We need the piece that holds the tube of a steering wheel lock against the inside of the wheel's rim. It must stand astride a spoke, leaving at least 80 mm clear between its two bearing places.

Datum: the tube's axis, with x = 0 where this piece is welded on and +x toward the wheel's centre. The tube is 22 mm across, in weldable steel. The wheel is 360 to 400 mm across; its rim is 28 to 36 mm thick, and the rim's middle runs about 48 mm below the axis. A housing, 27 mm high and reaching up to 34 mm to one side, starts at x = 19, and its lock boss, centred at x = 84, rises to 28 mm above the axis; keep clear of both.

The rim pushes toward +x with 2 kN, shared by both sides. A soft skin, 1.5 mm thick, goes on after welding. Yearly need: 100,000.

Two prongs from one bent bar do the job with a single weld. The bar is 13 mm S355, cropped and bent on a CNC bender.

Each prong takes 1 kN, 53 mm to the side and 48 mm down. Beside the tube that gives 42 N·m of bending and 34 N·m of twist, about 240 MPa together against a yield of 355 MPa.

From the crossbar each prong runs outward, down and toward the wheel's centre, which takes it past the housing's side. It then turns back under the rim, to a tip about 40 mm out from the face that the rim bears on. Below the crossbar the mouth is about 46 mm high in bare steel, so a 36 mm rim still enters with the skin on. Between the prongs 91 mm stays clear at the rim's middle, or 88 mm with the skin.

The tightest bends have a 20 mm centre-line radius, 13.5 mm inside, just over one bar diameter. A saddle milled 3 mm deep locates the hook on the tube and gives the weld a long seam.

CAD program (FreeCAD, mm):

```python
"""Fixed hook."""

import math

import FreeCAD as App
import Part
from FreeCAD import Vector

tube_d = 22
hook_d = 13
hook_radii = (50, 20, 20)
saddle = 3
fixed_prong = [(0, 29, saddle - (tube_d + hook_d) / 2), (27.5, 51, -33), (35, 53, -64), (-15, 53, -78.2)]


def round_x(d, start, end):
    """A round length along the tube's axis."""
    return Part.makeCylinder(d / 2, end - start, Vector(start, 0, 0), Vector(1, 0, 0))


def hook_path(prong):
    """Both prongs, from tip to tip."""
    points = [Vector(x, -y, z) for x, y, z in prong[::-1]] + [Vector(*p) for p in prong]
    radii = hook_radii[::-1] + hook_radii
    edges = []
    start = points[0]
    for before, corner, after, r in zip(points, points[1:], points[2:], radii):
        u = (before - corner).normalize()
        v = (after - corner).normalize()
        half_angle = u.getAngle(v) / 2
        setback = r / math.tan(half_angle)
        arc_start = corner + u * setback
        arc_mid = corner + (u + v).normalize() * (r / math.sin(half_angle) - r)
        arc_end = corner + v * setback
        edges.append(Part.LineSegment(start, arc_start).toShape())
        edges.append(Part.Arc(arc_start, arc_mid, arc_end).toShape())
        start = arc_end
    edges.append(Part.LineSegment(start, points[-1]).toShape())
    return Part.Wire(edges)


def hook_bar(prong, d):
    (x, y, z), (knee_x, knee_y, knee_z) = prong[-1], prong[-2]
    end = Part.Circle(Vector(x, -y, z), Vector(knee_x - x, y - knee_y, knee_z - z), d / 2)
    bar = hook_path(prong).makePipeShell([Part.Wire([end.toShape()])], True, False)
    end_edges = [e for f in bar.Faces if isinstance(f.Surface, Part.Plane) for e in f.Edges]
    return bar.makeChamfer(1, end_edges)


prong = fixed_prong
bar_d = tube_d

result = hook_bar(prong, hook_d).cut(round_x(bar_d, -hook_d, hook_d))
Part.show(result)
```
